When the dirt bin of a robot vacuum is dropped into place, its sloping wall comes to rest 2.7 mm from the end of the suction duct, and this seal closes the gap against 1 kPa; 200,000 are needed a year. The duct's end is a flat rim at 45°, with a 72 × 20 mm bore and 76 × 24 mm outside, facing the bin's inlet. The bin moves straight up and down and is lifted out after most runs. The seal lies in an opening 83 mm wide in the wall of the bin's bay.

The seal must take up moulding tolerances without holding the bin up, so it is soft foam. It is die cut from 4 mm sheet and squeezed to 2.7 mm, about a third. The 45° joint helps: as the bin rises, the faces part as well as slide, so the foam is rubbed only briefly.

The frame measures 80 × 28 mm outside. That is 2 mm past the duct's rim on every side, so the rim still lands on foam if the bin sits a little off. It also stays inside the 83 mm opening.

The hole is 71 × 19 mm, 0.5 mm inside the duct's bore all round, so the full width of the rim is covered. This leaves a band 4.5 mm wide, enough to glue to the bin's wall. The corners are rounded, 6 mm outside and 2 mm inside.

The model, in build123d:

```python
"""Duct gasket."""

from build123d import *

DRAFT = 1
DUCT_HALF = 36
DUCT_HEIGHT = 20
GASKET = 4
DUCT_GASKET, DUCT_GASKET_HOLE = (2 * DUCT_HALF + 8, DUCT_HEIGHT + 8, 6), (2 * DUCT_HALF - 1, DUCT_HEIGHT - 1, 2)


def oblong(x0, x1, y0, y1, radius=0, grow=0):
    with BuildSketch() as sketch:
        with Locations(((x0 + x1) / 2, (y0 + y1) / 2)):
            Rectangle(abs(x1 - x0) + 2 * grow, abs(y1 - y0) + 2 * grow)
        if radius:
            fillet(sketch.vertices(), radius + grow)
    return sketch.sketch


def centred(length, width, radius=0, grow=0, at=(0, 0)):
    return oblong(at[0] - length / 2, at[0] + length / 2, at[1] - width / 2, at[1] + width / 2, radius, grow)


def pull(outline, start, end, draft=DRAFT, on=Plane.XY, mode=Mode.ADD):
    """Extrudes an outline from one level of a plane to another; its sides lean in by the draft."""
    way = on.z_dir * (end - start)
    faces = [face if face.normal_at().dot(way) > 0 else -face for face in (on.offset(start) * outline).faces()]
    return extrude(faces, abs(end - start), taper=draft, mode=mode)


def sink(outline, start, end, draft=DRAFT, on=Plane.XY):
    """A pocket or hole, widest at its start."""
    return pull(outline, start, end, draft, on, Mode.SUBTRACT)


outline = centred(*DUCT_GASKET)
thickness = GASKET
hole = centred(*DUCT_GASKET_HOLE)

with BuildPart() as sheet:
    pull(outline, 0, thickness, 0)
    if hole:
        sink(hole, 0, thickness, 0)

result = sheet.part
```
